The wrist of a robot arm swings ±120° inside a fork. Its rear is open, with a motor's encoder showing, and must be closed.

Dimensions are from the swing axis, y left, z up.
- The wrist's flat rear face lies 34 mm behind the axis and spans y -28 to 25.5.
- M3 threads in that face: y 18.5 and -21, each at z ±18.
- The encoder's socket reaches 39 mm behind the axis, and a 3 mm lead turns round behind it.
- The fork's inner sides are at y 26.5 and -29. Screw heads at its root stand 53 mm behind the axis.
- Indoor use, IP40.
- 1,500 a year.

As the wrist swings, whatever is on its back sweeps an arc, so I give the cap a back that is itself an arc: a 47 mm radius about the swing axis. It then clears the screw heads at the fork's root by more than 6 mm at every angle. A flat back of the same depth would swing its corners further out.

The wall is 2 mm, which puts the inside at 45 mm and leaves 6 mm behind the encoder's socket for the lead to turn.

The cap is about 51 mm wide and 48 mm high, set 1.25 mm to the right to match the wrist's own centre. That leaves about 2 mm to each side of the fork.

Four screws sit in wells over 2.2 mm floors. The sides have 3° of draft, and the part is moulded in black PC-ABS.

The part in FreeCAD (millimetres):

```python
"""Wrist cap."""

import math
import FreeCAD as App
import Part
from FreeCAD import Vector

LEFT, AFT = Vector(0, 1, 0), Vector(-1, 0, 0)
CLEARANCE = {2: 2.4, 2.5: 2.9, 3: 3.4, 4: 4.5, 5: 5.5, 6: 6.6}

COVER_SEAT = 2.2
WRIST_LEFT = 25.5
WRIST_RIGHT = -28
WRIST_REAR = -34
CAP_R, CAP, CAP_SPOTS = 47, (51, 48), [(18.5, 18), (-21, 18), (-21, -18), (18.5, -18)]


def outline(x, across, along, radius):
    """A rectangle with rounded corners, square to x and centred on the wrist."""
    middle = (WRIST_LEFT + WRIST_RIGHT) / 2
    corners = []
    for k, (i, j) in enumerate(((1, 1), (-1, 1), (-1, -1), (1, -1))):
        centre = Vector(x, middle + i * (across / 2 - radius), j * (along / 2 - radius))
        turns = [math.radians(90 * k + a) for a in (0, 45, 90)]
        corners.append([centre + Vector(0, radius * math.cos(t), radius * math.sin(t)) for t in turns])
    edges = []
    for corner, after in zip(corners, corners[1:] + corners[:1]):
        edges.append(Part.Arc(*corner).toShape())
        edges.append(Part.LineSegment(corner[2], after[0]).toShape())
    return Part.Wire(edges)


def cup(size, wall, edge):
    """A drafted box with rounded corners, standing on the seam and rounded off by the cap's cylinder."""
    across, along, radius = size[0] - 2 * wall, size[1] - 2 * wall, edge + 2 - wall
    start, height = WRIST_REAR + 1, size[2] + 1 - wall
    inset = height * math.tan(math.radians(3))
    box = Part.makeLoft([
        outline(start, across, along, radius),
        outline(start - height, across - 2 * inset, along - 2 * inset, radius - inset),
    ], True, True)
    return box.common(Part.makeCylinder(CAP_R - wall, 100, Vector(0, -50, 0), LEFT))


outer, inner = (cup((*CAP, 22), wall, 3) for wall in (0, 2))

# Screw wells, and a boss round each
wells, bosses, height = [], [], 30
for y, z in CAP_SPOTS:
    spot = Vector(WRIST_REAR, y, z)
    wells.append(Part.makeCylinder(CLEARANCE[3] / 2, COVER_SEAT + 2, spot - AFT, AFT))
    wells.append(Part.makeCone(3.2, 3.2 + height / 40, height - COVER_SEAT, spot + AFT * COVER_SEAT, AFT))
    boss = Part.makeCone(9.4 / 2, (9.4 + height / 16) / 2, height + 3, spot - AFT * 3, AFT)
    if z > 0:
        boss.rotate(spot, AFT, 180)  # keeps the cone's seam line in the wall
    bosses.append(boss)

outside = outer.common(Part.makeBox(30, 100, 100, Vector(WRIST_REAR - 30, -50, -50))).cut(wells)
inside = inner.cut(bosses)

result = outside.cut(inside).removeSplitter()
Part.show(result)
```
